A battery case 130 mm wide and 440 mm high, weighing 91 kg, stands on its narrow side in two stands, and this part is one half of a stand. It reaches from the case's middle line, where it must join a second piece from the same tool, to the floor beside the case. The case is only set down between the uprights, with its centre of mass 220 mm above its underside, and has to stay upright when tilted 10° sideways; each half carries about 23 kg on a hard office floor. The maker needs 16,000 halves a year.

At 16,000 a year a mould pays, and ABS is tough enough for a foot that gets kicked. The case rests on a bar 10 mm thick. Beside it a buttress rises 100 mm, with its face 65.2 mm from the middle line, which leaves 0.2 mm of play. The face leans out by 0.9 mm towards the top, as draft and as a lead-in for the case.

The foot reaches 122 mm from the middle. With the centre of mass 230 mm above the floor, the case tips only beyond atan(122 / 230) = 28°, if its mass is central.

A dovetail, 11 mm long and 17 mm wide at its head, stands 13.5 mm to one side of the centre line, and its socket as far to the other. A second half turned by 180° therefore fits, with 0.15 mm of play.

The foot is cored from below to walls of 2.5 to 3 mm, with 1.8 mm ribs under the seat.

The part in CadQuery (millimetres):

```python
"""Foot. Half a stand, cored from below."""

import cadquery as cq

WIDTH = 130
OUT_X = WIDTH / 2
SEAT_H = 10
SEAT_X = OUT_X + 0.2
SEAT_W = 58
FOOT_REACH, FOOT_H, FOOT_W, FOOT_TOP_W, FOOT_WALL = 122, 100, 52, 27, 3
FOOT_CORNERS, FOOT_RADII = [(121.5, 14), (77, 56), (74.5, FOOT_H)], [17, 90, 7]  # toe, sweep, tip
TAIL_Y, TAIL_L, TAIL_NECK, TAIL_HEAD = 13.5, 11, 11, 17
SEAT_RIBS = (18, 33, 48)
SIDES = (1, -1)


def foot_wedge(inset):
    """The buttress (inset 0), or the room in it."""
    outline = cq.Sketch().polygon([
        (FOOT_REACH, 0), *FOOT_CORNERS, (SEAT_X + 0.9, FOOT_H),
        (SEAT_X - 0.2, -10), (FOOT_REACH, -10), (FOOT_REACH, 0),
    ])
    for (x, z), radius in zip(FOOT_CORNERS, FOOT_RADII):
        corner = cq.selectors.NearestToPointSelector((x, z, 0))
        outline = outline.vertices(corner).fillet(radius).reset()
    if inset:
        outline = cq.Sketch().face(outline.wires().val().offset2D(-inset)[0])

    bottom = FOOT_W / 2 - inset
    top = bottom - (FOOT_H + 1) * (FOOT_W - FOOT_TOP_W) / 2 / FOOT_H
    section = (
        cq.Workplane("YZ")
        .polyline([(-bottom, 0), (bottom, 0), (top, FOOT_H + 1), (-top, FOOT_H + 1)])
        .close()
        .extrude(2 * FOOT_REACH)
    )
    wedge = cq.Workplane("XZ").placeSketch(outline).extrude(FOOT_W, both=True).intersect(section)
    if not inset:
        wedge = (
            wedge.edges()
            .filter(lambda e: e.Center().x > SEAT_X + 1 and abs(e.Center().y) > 1 and e.Center().z > 1)
            .fillet(1.5)
        )
    return wedge


def foot_gusset(inset):
    """The blend that widens the buttress to the seat (inset 0), or the room in it."""
    sections = [
        cq.Sketch()
        .rect(2 * (length - inset), width - 2 * inset)
        .vertices()
        .fillet(0.9 * (length - inset))
        .reset()
        .moved(cq.Location(cq.Vector(SEAT_X, 0, z)))
        for z, length, width in ((0, 15, SEAT_W), (SEAT_H, 14, SEAT_W - 1), (46, 4.2, FOOT_W - 13))
    ]
    return cq.Workplane("XY").placeSketch(*sections).loft(ruled=True)


def foot_upright(inset):
    """All on the case's side of the upright face."""
    return (
        cq.Workplane("XZ")
        .polyline([(0, 0), (SEAT_X + inset - 0.1, 0), (SEAT_X + inset + 0.9, FOOT_H), (0, FOOT_H)])
        .close()
        .extrude(SEAT_W, both=True)
    )


def foot_seat(length):
    """Plan of the bar under the case, with a dovetail and a socket for the other half's."""
    def dovetail(y, way, play):
        corners = [(-way * 0.1, TAIL_NECK / 2 + play), (way * (TAIL_L + play), TAIL_HEAD / 2 + play)]
        points = ([(x, y - w) for x, w in corners] + [(x, y + w) for x, w in corners[::-1]])[::way]
        return points + points[:1]

    return (
        cq.Sketch()
        .push([(length / 2, 0)])
        .rect(length, SEAT_W)
        .reset()
        .polygon(dovetail(TAIL_Y, -1, 0))
        .polygon(dovetail(-TAIL_Y, 1, 0.15), mode="s")
        .clean()
    )


def foot_rooms():
    """The hollow of the buttress, and the pockets between the seat's ribs."""
    wall = 2.5
    room = foot_seat(SEAT_X + wall).wires().val().offset2D(-wall, "intersection")[0]
    pockets = (
        cq.Sketch()
        .face(room)
        .push([(x, 0) for x in SEAT_RIBS])
        .rect(1.8, SEAT_W, mode="s")
        .reset()
        .push([(SEAT_RIBS[0] + SEAT_X / 2, s * SEAT_W / 6) for s in SIDES])
        .rect(SEAT_X, 1.8, mode="s")
        .reset()
    )
    return (
        cq.Workplane("XY")
        .placeSketch(pockets)
        .extrude(SEAT_H - FOOT_WALL, taper=1)
        .union(foot_wedge(FOOT_WALL))
        .union(foot_gusset(FOOT_WALL).cut(foot_upright(FOOT_WALL + 0.3)))
    )


cored = True

seat = cq.Workplane("XY").placeSketch(foot_seat(SEAT_X + 0.5)).extrude(SEAT_H, taper=1)
foot = foot_wedge(0).union(foot_gusset(0)).cut(foot_upright(0)).union(seat)
if cored:
    foot = foot.cut(foot_rooms())

result = foot
```
